Backbone of a microphone body. Datum: the connector's mouth, z = 0, axis upright; 0° is the back.
- Outside, bottom: M22 × 1 for a clamp nut (z = 2 to 13.8) and a base ring (z = 14.5 to 19.5). Above its thread the ring has a 39.5 mm bore, up to z = 26.
- Inside, bottom: three-pin XLR. The insert is 15.9 mm across, from z = 15 to 27.5, with a 2.8 mm key to radius 8.6 at 0° and an M2 screw there at z = 25.2. The plug's latch needs a groove.
- A tube of 42 mm bore slides over from below and must not turn; it has a 3.3 mm slot at 0°, from z = 66.5 to its open top end at z = 68.
- Top: a cap of 42 mm bore, widened to 43.8 mm from z = 65.5 to 68.3, three radial M2.5 screws at 60°, 180° and 300°, z = 70.5.
- Level board, 31 mm wide: underside at z = 59.6, M2 screws 13 mm to each side. Its switches reach up to z = 66.4.
- Upright board, 39 × 24 mm, 2.5 mm behind the axis: M2 screws at 16.5 mm to each side, z = 41.5 and 44.5.
- The clamped tube carries bending. Boards are wired in place. Must conduct. 4,000 a year.

People must reach both boards with a soldering iron, so the middle is left open: a boss below, a collar above and two rails between them. The tube takes the bending, so rails of 5 × 4.6 mm are enough. They stand 32 mm apart and let the 31 mm board in between.

It is die-cast in zinc with the rails in the parting plane; a slide at each end forms the bores. Small lugs and pads on the rails carry the M2 threads.

The boss is then turned and threaded, with a 2 mm relief behind the thread, and the keyway is broached. Nickel plating keeps the surface conductive.

The collar is 41.8 mm across, so cap and tube slide over it. A 3 mm key on it stops the tube from turning.

The tight spot is the latch groove, 19.2 mm across. It leaves the latch a 1 mm shoulder and only about 0.8 mm of wall under the outer thread. Try it with real plugs.

The part in FreeCAD (millimetres):

```python
"""Chassis."""

import FreeCAD as App
import Part
from FreeCAD import Vector
from math import radians, tan

BASE_H = 9.5
SLEEVE_H = 41.5
SLEEVE_LIP_D = 43.6
KEY_W = 3
KEY_H = 0.8
CAP_SCREW_Z = 5
CAP_SCREW_ANGLES = (60, 180, 300)
EDGE = 0.3
STOCK = 0.3
DRAFT = 1
CAST_ROUND = 0.4
BOSS_D = 22
BOSS_Z = 3
BOSS_L = 22.5
RELIEF_D = 20.5
RELIEF_W = 2
HUB_D, HUB_TOP, HUB_PAD_X, INSERT_SCREW_Z = 24, 28, 12.5, 25.2
XLR_BORE = 16
XLR_KEY_W = 3
XLR_KEY_R = 8.6
LATCH_D = 19.2
LATCH_Z = 3
LATCH_W = 2
RAIL_IN, RAIL_OUT, RAIL_T, COLLAR_D, COLLAR_Z, COLLAR_H, LUG_W, LUG_H = 16, 20.6, 5, 41.8, 67, 6.5, 5.5, 4.5
BOARD_T = 1.6
FILTER_HOLES = ((0, -13), (0, 13))
MAIN_Z = 47.5
MAIN_HOLES = ((-16.5, -3), (16.5, 0))
TOGGLE_Z = 66.8
SWITCH_H = 5.2
NUT_H = 8.5
CRADLE_H = 9
BASE_Z = NUT_H + CRADLE_H
SLEEVE_Z = BASE_Z + BASE_H
CAP_Z = SLEEVE_Z + SLEEVE_H
FILTER_Z = TOGGLE_Z - SWITCH_H / 2 - BOARD_T

X = Vector(1, 0, 0)
Y = Vector(0, 1, 0)
Z = Vector(0, 0, 1)


def rod(d, length, draft, origin, direction):
    """A round feature, d across at its origin, that narrows by its draft along its direction."""
    end_r = d / 2 - length * tan(radians(draft))
    return Part.makeCone(d / 2, end_r, length, origin, direction)


def turned(points):
    """A profile of (r, z) points revolved about z."""
    outline = [Vector(r, 0, z) for r, z in points]
    return Part.Face(Part.makePolygon(outline + outline[:1])).revolve(Vector(), Z, 360)


def rail(y, z):
    """One rail with its lug and the pad for the main board screw at y, z."""
    seat = FILTER_Z - BOSS_Z
    outline = [Vector(-RAIL_T / 2, py, pz) for py, pz in [
        (0, BOSS_L), (RAIL_IN, BOSS_L), (RAIL_OUT, HUB_TOP), (RAIL_OUT, COLLAR_Z + 2), (RAIL_IN, COLLAR_Z + 2),
        (RAIL_IN, seat), (RAIL_IN - LUG_W, seat), (RAIL_IN - LUG_W, seat - LUG_H), (RAIL_IN, seat - LUG_H),
        (RAIL_IN, HUB_TOP + 2), (RAIL_IN - 3, HUB_TOP - 1), (0, HUB_TOP - 1),
    ]]
    half = Part.Face(Part.makePolygon(outline + outline[:1])).extrude(X * RAIL_T)
    pad = Part.makeCylinder(LUG_W / 2, RAIL_T, Vector(-RAIL_T / 2, abs(y), MAIN_Z - BOSS_Z + z), X)
    half = half.fuse(pad).removeSplitter()
    return half.mirror(Vector(), Y) if y < 0 else half


def chassis_casting():
    top = COLLAR_Z + COLLAR_H
    left, right = [rail(y, z) for y, z in MAIN_HOLES]
    rails = left.fuse(right).removeSplitter()
    # the edges that run across the rails
    rails = rails.makeFillet(CAST_ROUND, [e for e in rails.Edges if e.BoundBox.XLength > RAIL_T / 2])

    # collar and hub, coned toward the window for draft
    collar = turned([
        (0, COLLAR_Z - 1), (COLLAR_D / 2, COLLAR_Z + EDGE), (COLLAR_D / 2, top - EDGE),
        (COLLAR_D / 2 - EDGE, top), (0, top),
    ])
    hub = turned([
        (0, -STOCK), (BOSS_D / 2 + STOCK, -STOCK), (BOSS_D / 2 + STOCK, BOSS_L - 1), (HUB_D / 2, BOSS_L),
        (HUB_D / 2, HUB_TOP), (0, HUB_TOP + 1),
    ])
    # key for the sleeve
    key_l = SLEEVE_LIP_D - COLLAR_D - EDGE
    key = Part.makeBox(key_l, KEY_W, KEY_H, Vector(COLLAR_D / 2 - key_l / 2, -KEY_W / 2, COLLAR_Z + EDGE))
    insert_pad = rod(4.5, 3, -3, Vector(HUB_PAD_X, 0, INSERT_SCREW_Z), -X)

    # the cast bores of collar and boss
    collar_core = rod(2 * RAIL_IN, COLLAR_H + 1, 2.5, Vector(0, 0, top), -Z)
    boss_core = rod(XLR_BORE - 2 * STOCK, HUB_TOP + 1 + STOCK, DRAFT, Vector(0, 0, -STOCK), Z)

    return (
        rails.fuse(collar).fuse(hub).fuse(key).fuse(insert_pad).removeSplitter()
        .cut(collar_core).cut(boss_core)
    )


# mouth, thread, relief and latch groove
boss_turning = turned([
    (0, 0), (0, -1), (HUB_D / 2, -1), (HUB_D / 2, BOSS_L), (RELIEF_D / 2, BOSS_L), (RELIEF_D / 2, BOSS_L - RELIEF_W),
    (BOSS_D / 2, BOSS_L - RELIEF_W), (BOSS_D / 2, 0.7), (BOSS_D / 2 - 0.7, 0),
])
latch = Part.makeCylinder(LATCH_D / 2, LATCH_W, Vector(0, 0, LATCH_Z))
xlr_bore = Part.makeCylinder(XLR_BORE / 2, HUB_TOP + 1)
xlr_key = Part.makeBox(XLR_KEY_R, XLR_KEY_W, HUB_TOP + 1, Vector(0, -XLR_KEY_W / 2, 0))

chassis = chassis_casting().cut(boss_turning).cut(latch).cut(xlr_bore).cut(xlr_key)

collar_hole = Part.makeCylinder(
    2.5 / 2,  # M2.5
    RAIL_T + 1, Vector(COLLAR_D / 2, 0, CAP_Z + CAP_SCREW_Z - BOSS_Z), -X,
)
for angle in CAP_SCREW_ANGLES:
    chassis = chassis.cut(collar_hole.rotated(Vector(), Z, angle))

for x, y in FILTER_HOLES:
    lug_hole = Part.makeCylinder(2 / 2, RAIL_T, Vector(x, y, FILTER_Z - BOSS_Z), -Z)  # M2
    chassis = chassis.cut(lug_hole)

for y, z in MAIN_HOLES:
    rail_hole = Part.makeCylinder(2 / 2, RAIL_T, Vector(-RAIL_T / 2, y, MAIN_Z - BOSS_Z + z), X)  # M2
    chassis = chassis.cut(rail_hole)

insert_hole = Part.makeCylinder(2.2 / 2, RAIL_T, Vector(HUB_PAD_X, 0, INSERT_SCREW_Z), -X)

result = chassis.cut(insert_hole).removeSplitter()
Part.show(result)
```
